This bracket joins the pan hub of a drone's camera mount to the roll motor, which carries the camera. Let z run along the pan axis from the hub's face and x toward the roll motor: the hub has four M2.5 screws on a 14 mm circle, and the motor, which lies toward the pan axis, has its foot at x = 62, its axis at z = 70 and four M3 threads on a 25 mm circle, both sets at 45°. Leads pass in 6.5 mm bushes on the pan axis, on the roll axis and at z = 25 beside the motor, and an M3 post that stops the roll stands on the motor's side at y = 4.9, z = 44.5. The camera pulls with up to 30 N along the pan axis, a fixed 3 mm pin 30 mm from that axis must stop the bracket, but not before 140° each way, and 200 are needed a year.

Two faces at a right angle, one for the hub and one for the motor, ask for a strip with a single bend. It is laser-cut with all its holes and folded once. 5052 takes the bend without cracking; its inside radius is 5 mm, 1.25 times the 4 mm thickness.

The upright carries the bending. Its weakest section is at the lead hole beside the motor: (28 - 6.5) x 16/6 = 57 mm³. 30 N x 64 mm on that is 34 MPa, a small part of the metal's strength, and the spare thickness keeps the camera steady.

The 28 mm width also sets the pan's travel. The foot's edge meets the pin when 14 + 1.5 mm stands against 30 mm, which is 149° from the middle.

Round the motor the strip widens to a 36 mm eye, with 3.8 mm of metal outside the screw holes. The foot ends in a half circle about the pan axis.

The part in OpenSCAD (millimetres):

```openscad
// Yaw arm.

$fn = 96;

M25_CLEAR = 2.9;
M3_CLEAR = 3.4;
PLATE = 2;
MOTOR_PCD = 25;
DAMPER_LIP = [12, 2];
DAMPER_GAP = 11;
BLOCK_H = 30;
PAN_HUB_H = 13;
GIMBAL_MOTOR = [42, 21];
ROTOR_PCD = 14;
YAW_T = 4;
YAW_W = 28;
YAW_REACH = 62;
ROLL_W = 30;
ARM_EYE = 36;
HEAD_Z = 153;
HEAD_ROLL = 54;
STOP_R = 26;
STOP_POST = [6, 25];
OVERTRAVEL = 3;
ROLL_RANGE = [-2 * HEAD_ROLL - OVERTRAVEL, OVERTRAVEL];
YAW_WAY = 45;
BUSH_D = 6.5;
HOOK_PLATE_Z = DAMPER_LIP[1];
BLOCK_Z = HOOK_PLATE_Z + PLATE + DAMPER_GAP;
PAN_PLATE_Z = BLOCK_Z + PLATE + BLOCK_H;
PAN_Z = PAN_PLATE_Z + PLATE;
HUB_Z = PAN_Z + GIMBAL_MOTOR[1];
YAW_Z = HUB_Z + PAN_HUB_H;
eps = 0.01;

function polar(r, angle) = [r * cos(angle), r * sin(angle)];

STATOR_HOLES = [for (k = [0:3]) polar(MOTOR_PCD / 2, 45 + 90 * k)];
ROTOR_HOLES = [for (k = [0:3]) polar(ROTOR_PCD / 2, 45 + 90 * k)];

function bracket_radius(thick) = thick < 3 ? thick : 1.25 * thick;

function bracket_eye(thick, width, rise) = max(width, min(ARM_EYE, 2 * (rise - 3 * thick)));

// The strip's side view, with the bend's arcs as points.
module bent_strip(thick, reach, rise, tail) {
    r = bracket_radius(thick);
    centre = [reach - r, thick + r];
    steps = $fn / 4;
    polygon(concat(
        [[-tail, 0]],
        [for (i = [0:steps]) centre + polar(r + thick, -90 + 90 * i / steps)],
        [[reach + thick, rise], [reach, rise]],
        [for (i = [0:steps]) centre + polar(r, -90 * i / steps)],
        [[-tail, thick]]
    ));
}

// Holes through a plate that lies on z = 0, each as [x, y, diameter].
module holes(list, thick) {
    for (h = list)
        translate([h[0], h[1], -eps])
            cylinder(d = h[2], h = thick + 2 * eps);
}

// A strip with one bend. Its foot lies on z = 0 from -tail to the bend; its eye stands with its inner face at x = reach and its axis at z = rise.
module angle_bracket(thick, width, reach, rise, tail, foot_holes, eye_holes) {
    difference() {
        union() {
            rotate([90, 0, 0])
                linear_extrude(width, center = true)
                    bent_strip(thick, reach, rise, tail);
            translate([-tail, 0, 0])
                cylinder(d = width, h = thick);
            translate([reach, 0, rise])
                rotate([90, 0, 90])
                    cylinder(d = bracket_eye(thick, width, rise), h = thick);
        }
        holes(foot_holes, thick);
        translate([reach, 0, rise])
            rotate([90, 0, 90])
                holes(eye_holes, thick);
    }
}

ON_ROTOR = concat([[0, 0, BUSH_D]], [for (p = ROTOR_HOLES) [p[0], p[1], M25_CLEAR]]);
ON_STATOR = concat([[0, 0, BUSH_D]], [for (p = STATOR_HOLES) [p[0], p[1], M3_CLEAR]]);
STOP_SIDE = asin((ROLL_W + STOP_POST[0]) / 2 / STOP_R);  // from the middle of the roll arm, the ROLL_W wide bracket that the roll motor turns, to a post that its edge touches
ROLL_POST = polar(STOP_R, 180 - HEAD_ROLL - ROLL_RANGE[0] + STOP_SIDE);  // on the yaw arm: the roll arm's edge meets it at one end, its horn at the other

angle_bracket(
    thick = YAW_T,
    width = YAW_W,
    reach = YAW_REACH,
    rise = HEAD_Z - YAW_Z,
    tail = 0,
    foot_holes = ON_ROTOR,
    eye_holes = concat(ON_STATOR, [[0, -YAW_WAY, BUSH_D], [ROLL_POST[0], ROLL_POST[1], M3_CLEAR]])
);
```
